- Clamping strip for a rubber wiper that keeps grit out of a crusher's toggle joint. Each wiper lies between two of these strips, one under it and one over it.
- Datum: the joint's middle plane, its mid-length, and the outer face of the keeper bar that carries the stack.
- The keeper's inner edge is 71 mm from the middle plane. Its M8 threads are at 82 mm, and at ±140 and ±420 mm along the joint.
- Heads of larger screws on the keeper come within 98 mm of the middle plane.
- End plates stand at ±500 mm.
- The rubber is 6 mm thick and squeezed to 5 mm. It must pass over the joint's steel lip, which stands 13.95 mm above the keeper.
- Outdoors, in abrasive dust and grease.
- Eight in a machine, 160 a year.

The lower strip sets the size. It has to lift the rubber just over a lip 13.95 mm high, and flat bar 14.29 mm thick does so with 0.3 mm to spare. The upper strip only has to press evenly between screws 280 mm apart, so the same bar serves there too and one part covers both places.

A width of 22.2 mm centred on the screws runs from 70.9 to 93.1 mm off the middle plane. The inner edge is thus level with the keeper's and supports the rubber right up to its free lip, while the outer edge stays over 4 mm clear of the larger screws' heads.

The strip is 999 mm long, 0.5 mm short of each end plate, so the rubber is held over its full length. Four 9 mm holes take the M8 screws.

Nothing here needs strength or a machined face: S235 flat bar is sawn off, drilled and painted.

The part in FreeCAD (millimetres):

```python
"""Wiper bar."""

import FreeCAD as App
import Part
from FreeCAD import Vector

EDGE = 1
SEAT_HALF = 500
WIPER_L = 2 * SEAT_HALF - EDGE
WIPER_BAR_WIDTH, WIPER_BAR_THICKNESS = 22.225, 14.287
WIPER_SCREW_AT = 82
WIPER_SCREW_YS = (-420, -140, 140, 420)
CLEAR = {6: 6.6, 8: 9, 12: 13.5, 16: 17.5, 20: 22, 24: 26, 30: 33, 36: 39, 48: 52}
WIPER_SCREWS = [(WIPER_SCREW_AT, y) for y in WIPER_SCREW_YS]
start = WIPER_SCREW_AT - WIPER_BAR_WIDTH / 2
thickness = WIPER_BAR_THICKNESS
hole = CLEAR[8]

strip = Part.makeBox(WIPER_BAR_WIDTH, WIPER_L, thickness, Vector(start, -WIPER_L / 2, 0))
holes = [Part.makeCylinder(hole / 2, thickness + 2, Vector(x, y, -1)) for x, y in WIPER_SCREWS]

result = strip.cut(holes)
Part.show(result)
```
